The right slide of an indoor benchtop oven's drawer needs a bracket that also holds the drawer switch, 2,000 a year. In mm from mid-width, the shut drawer's face and the bench, the slide's back lies at x 200, 42 high round height 80, ends at y 322 and has M4 screws at y 59, 174 and 289; the floor, 13 high, is screwed from below at x 191.5, y 49, 174 and 299, and carries nuts 8.7 across at x 184, y 22 and 323. The switch hangs on two M2 screws, 9.5 apart across the oven, at x 199, y 337, below a face at height 103.5; the chamber's wall at x 183.8, the body's at 211.5 and a flange at y 342 bound the room, and half of a laden drawer of under 5 kg, at most 25 N, hangs on the slide when it is 225 out.

Slide and switch sit on one piece, so the switch keeps its distance from the drawer rail that works it. I fold it from 1.5 mm galvanised steel, laser cut; indoors the zinc needs no paint.

The foot turns inward under the slide and stops 1.2 mm short of the chamber's wall. The top lip turns outward, stiffens the upright's free edge and stays 1.5 mm off the body's wall. Both foot and upright have three 5.4 mm holes for M4 press-in nuts, as a spanner can't get behind them once the chamber stands beside the bracket.

The bracket is 286 mm long, from y 31 to 317, and so clears the nuts on the floor by 4.6 mm in front and 1.6 mm behind. Only the lip runs on, as a neck 7 mm wide. Behind the slide it widens to a 20 x 15 mm ear with two 2.4 mm holes for the switch, and ends 1.5 mm before the rear flange.

The part in OpenSCAD (millimetres):

```openscad
// Right slide bracket. Its lip runs on to an ear behind the slide, under which the interlock switch hangs.
// The origin lies on the floor, at the slide's back and halfway along the slide's screws: x 200, y 174, height 13 in the oven.

$fn = 96;
eps = 0.01;

CLEAR_M2 = 2.4;
CLINCH_M4 = 5.4;
CASE_T = 1;
FOOT_H = 12;
BASE_Z = FOOT_H + CASE_T;
SLIDE_X = 200;
SLIDE_Y = 22;
SLIDE_Z = 80;
CABINET_HOLES = [37, 152, 267];
BRACKET_T = 1.5;
BRACKET_L = 286;
BRACKET_TOP = 105;
BRACKET_LIP = 10;
BRACKET_FOOT = 16.5;
BRACKET_Y = SLIDE_Y + CABINET_HOLES[1];
BRACKET_SCREW_X = 191.5;
BRACKET_PITCH = 125;
SWITCH_X = 199;
SWITCH_Y = 337;
SWITCH_PITCH = 9.5;  // its two screws
EAR_W = 20;  // on the right slide bracket's lip
EAR_L = 15;
EAR_END = SWITCH_Y + 3.5;
EAR_R = 2;

high = BRACKET_TOP - BASE_Z;
end = EAR_END - BRACKET_Y;

// Points of an arc about c, from angle a0 to a1.
function arc(c, r, a0, a1, n = $fn / 4) =
    [for (i = [0 : n]) let (a = a0 + (a1 - a0) * i / n) c + r * [cos(a), sin(a)]];

// A hole through the sheet that lies on z = 0.
module pierce(d) {
    translate([0, 0, -eps])
        cylinder(d = d, h = BRACKET_T + 2 * eps);
}

// Section of the bent strip: foot, web and lip, with inside radii of t.
module section() {
    t = BRACKET_T;
    low_bend = [-t, 2 * t];
    top_bend = [2 * t, high - 2 * t];
    polygon(concat(
        [[t - BRACKET_FOOT, 0]],
        arc(low_bend, 2 * t, 270, 360),
        arc(top_bend, t, 180, 90),
        [[BRACKET_LIP, high - t], [BRACKET_LIP, high]],
        arc(top_bend, 2 * t, 90, 180),
        arc(low_bend, t, 360, 270),
        [[t - BRACKET_FOOT, t]]
    ));
}

// The slide lies on x = 0; the foot points to -x.
module plain_bracket() {
    difference() {
        rotate([90, 0, 0])
            linear_extrude(BRACKET_L, center = true)
                section();
        for (y = CABINET_HOLES)
            translate([0, SLIDE_Y + y - BRACKET_Y, SLIDE_Z - BASE_Z])
                rotate([0, 90, 0])
                    pierce(CLINCH_M4);
        for (k = [-1 : 1])
            translate([BRACKET_SCREW_X - SLIDE_X, k * BRACKET_PITCH, 0])
                pierce(CLINCH_M4);
    }
}

module ear() {
    r = EAR_R;
    neck_x = 2 * BRACKET_T;
    neck_y = BRACKET_L / 2 - eps;
    left = BRACKET_LIP - EAR_W;
    front = end - EAR_L;
    difference() {
        polygon(concat(
            [[BRACKET_LIP, neck_y]],
            arc([BRACKET_LIP - r, end - r], r, 0, 90),
            arc([left + r, end - r], r, 90, 180),
            arc([left + r, front + r], r, 180, 270),
            arc([neck_x - r, front - r], r, 90, 0),
            [[neck_x, neck_y]]
        ));
        for (side = [-1, 1])
            translate([SWITCH_X - SLIDE_X + side * SWITCH_PITCH / 2, SWITCH_Y - BRACKET_Y])
                circle(d = CLEAR_M2);
    }
}

union() {
    plain_bracket();
    translate([0, 0, high - BRACKET_T])
        linear_extrude(BRACKET_T)
            ear();
}
```
